Where the hose joins an air gun's grip, this part takes the nipple and houses the supply valve, so that a fitter can change both with a spanner. 5,000 a year.

Depths in mm from the grip's end face, inward positive.
- Grip: 12.8 counterbore to 2, M12 × 1 thread to 17, then 11 bore to 23. Seal with a 10 × 1.5 O-ring in the counterbore.
- Hose: R1/4 taper nipple with tape, needing 11 of full thread.
- Valve seat: 9.03 press diameter, 5 long, with a flange that stops on the part's inner end at 21.
- Poppet: 8.6 over its ribs, face at 16.1, moves 1.5 toward the hose.
- Its spring: 6.5 outside, 9.1 long, standing at 2.5.
- Way for air: 14 mm² or more.
- 6.3 bar, wet sites, knocks on the hose.

Hexagon bar gives the spanner flats for nothing, so the bushing is turned from 17 mm free-cutting steel. It is plated with 8 µm of passivated zinc, as blackening holds off little rust on wet sites. The zinc adds 32 µm to the pitch diameter of the M12 × 1 thread. The usual 6g leaves only 26 µm for it, so the thread is cut to 6e, which leaves 60. The port's thread loses 35 µm, so it is tapped at least that much above its smallest pitch diameter, within its tolerance of 125 µm. In the 9 mm bore the zinc takes up to 16 µm off the diameter, and unevenly, where the seat's press fit allows the bore only 15 µm of tolerance. So the outer 4 mm of that bore is reamed to size again after plating. The seat's press diameter starts behind a lead-in, 17.3 mm deep, so the brass covers all but 0.3 mm of the steel laid bare. Steel also suits the port: the taper nipple spreads a wall only 1.4 mm thick at the thread.

The port is G1/4, threaded 14 mm deep from the end of a round nose 16 mm across. The nose is too slim for a sealing washer, so the taped thread seals.

The grip's thread is parallel and seals nothing. The O-ring sits in the thread's relief, 10.4 mm across, and fills a 1.2 mm gap with 20% squeeze while the hexagon seats on the grip.

Inside, a 5 mm bore passes 19.6 mm² of air. A 7 mm pocket holds the spring on its ledge, and from 5.5 mm in, a 9 mm reamed bore guides the poppet and takes the seat's press fit. The sleeve round it is 10.7 mm, so it slides through the thread and into the 11 mm bore.

The part in OpenSCAD (millimetres):

```openscad
// Inlet bushing.

$fn = 96;

INLET_D = 12;  // cut to 6e, to leave room for 0.008 of zinc
INLET_L = 15;
HEX_AF = 17;
HEX_L = 6;
HEX_CHAMFER = 0.8;
NOSE_D = 16;
BUSHING_L = 18;
PORT_D = 13.157;
PORT_THREAD_L = 14;
PORT_DRILL_D = 11.8;
PORT_DRILL_L = 16.2;
BUSHING_BORE = 5;
SPRING_BORE = 7;
SPRING_LEDGE = 2.5;
// houses the poppet and its seat; the outer 4 of the bore is reamed again after plating
SLEEVE_D = 10.7;
SLEEVE_END = 21;
SLEEVE_BORE = 9;
SLEEVE_FLOOR = 5.5;
INLET_RELIEF_D = 10.4;
INLET_RELIEF_L = 2;
BREAK = 0.3;
eps = 0.01;

// A solid of revolution through [radius, height] points, about the Z axis.
module turned(points) {
    rotate_extrude() polygon(points);
}

nose = NOSE_D / 2;
flat = HEX_AF / 2;
thread = INLET_D / 2;
relief = INLET_RELIEF_D / 2;
sleeve = SLEEVE_D / 2;
port = PORT_D / 2;
drill = PORT_DRILL_D / 2;
bore = BUSHING_BORE / 2;
pocket = SPRING_BORE / 2;
room = SLEEVE_BORE / 2;
corner = flat / cos(30);
mouth = -BUSHING_L;

module outside() {
    turned([
        [0, mouth], [nose - BREAK, mouth], [nose, mouth + BREAK], [nose, -HEX_L], [flat, -HEX_L],
        [corner + 0.1, HEX_CHAMFER - HEX_L], [corner + 0.1, -HEX_CHAMFER], [flat, 0], [relief, 0],
        [relief, INLET_RELIEF_L], [thread, INLET_RELIEF_L], [thread, INLET_L - thread + sleeve],
        [sleeve, INLET_L], [sleeve, SLEEVE_END], [0, SLEEVE_END]
    ]);
}

module inside() {
    turned([
        [0, mouth - eps], [port + BREAK, mouth - eps], [port + BREAK, mouth],
        [port, mouth + BREAK], [port, mouth + PORT_THREAD_L],
        [drill, mouth + PORT_THREAD_L], [drill, mouth + PORT_DRILL_L], [bore, mouth + PORT_DRILL_L],
        [bore, SPRING_LEDGE], [pocket, SPRING_LEDGE], [pocket, SLEEVE_FLOOR], [room, SLEEVE_FLOOR],
        [room, SLEEVE_END - BREAK], [room + BREAK, SLEEVE_END],
        [room + BREAK, SLEEVE_END + eps], [0, SLEEVE_END + eps]
    ]);
}

difference() {
    intersection() {
        translate([0, 0, mouth - eps])
            cylinder(r = corner, h = BUSHING_L + SLEEVE_END + 2 * eps, $fn = 6);
        outside();
    }
    inside();
}
```
